Glass tape holds the magnets of a servo rotor. Its edges end on an aluminium rim at each end of the rotor, and a ring must clamp each edge so that it can't lift or fray.

- Rim: outside radius 30.6 mm, inside 28.1 mm, with a cylindrical length of 5.5 mm up to a small chamfer at its end face.
- The tape on it is 0.3 mm thick, wet with epoxy when the ring goes on.
- Over the magnets the tape's surface lies at radius 31.9 mm, and the ring must stay below that. The stator bore is 32.5 mm in radius.
- The ring must not be magnetic.
- It has to keep its grip from cold to 120 °C, at up to 4,000 rpm.
- Two for each motor, 10,000 a year.

Between the tape at radius 30.9 and the limit at 31.9 there is 1 mm, so the ring is thin: 31.8 outside, with a wall of 0.93 mm. Stainless steel 304 is strong enough at that thickness and practically non-magnetic. It also expands less than aluminium, so the grip tightens as the rotor warms.

The bore is 61.74 mm against 61.8 over the tape. To slip on, the ring must be at least 0.06 / (61.74 x 17 x 10⁻⁶) = 57 K warmer than the rotor. A flared mouth, 0.3 mm wider in radius, leads it over the wet tape without scraping it.

At the outer end a lip 1 mm thick turns in to a 57 mm bore. It stops on the rim's end face, which sets the ring's place. The ring is turned from tube and parted off, then tumbled to take off the burrs.

The part in CadQuery (millimetres):

```python
"""Bandage ring."""

import cadquery as cq

BANDAGE_T = 0.3
PLATE_RIM_R = 30.6
BAND_R, BAND_L, BAND_LIP, BAND_BORE, BAND_TIGHT = 31.8, 5.5, 1, 57, 0.06

BAND_GRIP_R = PLATE_RIM_R + BANDAGE_T - BAND_TIGHT / 2
BAND_OUTSIDE = [(BAND_R, -BAND_L), (BAND_R, BAND_LIP)]
BAND_INSIDE = [(BAND_GRIP_R + 0.3, -BAND_L), (BAND_GRIP_R, 0.8 - BAND_L), (BAND_GRIP_R, 0), (BAND_BORE / 2, 0), (BAND_BORE / 2, BAND_LIP)]

result = (
    cq.Workplane("XZ")
    .polyline(BAND_OUTSIDE + BAND_INSIDE[::-1])
    .close()
    .revolve(360, (0, 0), (0, 1))
)
```
